A small hydraulic steering cylinder swings on an upright pin at its base.

- Datum: the top face of the upper plate, 4 mm thick. The lower plate, also 4 mm, has its underside 24 mm below the datum.
- Between them sits the cylinder's end, 15 mm high in a 16 mm gap.
- All three have 6 mm holes in line.
- The cylinder pushes with up to 396 N and swings about 7°, slowly.
- The pin must go in from above, come out without special tools, and not drop if its lower retainer is lost. A DIN 6799 retaining clip, size 4, is in stock.
- Damp, sandy surroundings; the pin stays unpainted.
- 600 a year.

The pin is turned in one go from stainless 303, which cuts freely and needs no paint.

Its shank is 5.93 mm, a slide fit in the 6 mm holes. The cylinder's 396 N, spread over 15 mm between plates centred 20 mm apart, bends it with 1.24 N m. On a 5.93 mm round that is 60 MPa, well within the steel's strength.

A head 9 mm across and 1.2 mm thick rests on the upper plate, so gravity keeps the pin in even without its clip. The groove for the clip starts 24.5 mm below the head, which leaves 0.5 mm for paint and welding scatter in the 24 mm stack. It is 4 mm in diameter and 0.8 mm wide for the 0.7 mm clip, and lies outside the plates, where no bending reaches it. Another 1.5 mm of full shank backs the clip, with a 0.4 mm chamfer to find the holes.

The part in CadQuery (millimetres):

```python
"""Long clevis pin."""

import cadquery as cq

STEER_Z = 89
PLATE = 4
PIN_PLAY = 0.07
CLIP_PLAY = 0.5
FRONT_DECK_Z = 97


def clevis_pin(grip):
    """A headed pin of 6 mm, grooved for a DIN 6799 clip of 4."""
    r, groove = (6 - PIN_PLAY) / 2, -grip - CLIP_PLAY
    return (
        cq.Workplane("XZ")
        .polyline([
            (0, groove - 2.3),
            (r - 0.4, groove - 2.3),
            (r, groove - 2.3 + 0.4),
            (r, groove - 0.8),
            (2, groove - 0.8),
            (2, groove),
            (r, groove),
            (r, 0),
            (4.5, 0),
            (4.5, 1.2 - 0.3),
            (4.5 - 0.3, 1.2),
            (0, 1.2),
        ])
        .close()
        .revolve(360, (0, 0, 0), (0, 1, 0))
    )


STEER_LUG_Z = STEER_Z - 8 - PLATE

result = clevis_pin(FRONT_DECK_Z + PLATE - STEER_LUG_Z)
```
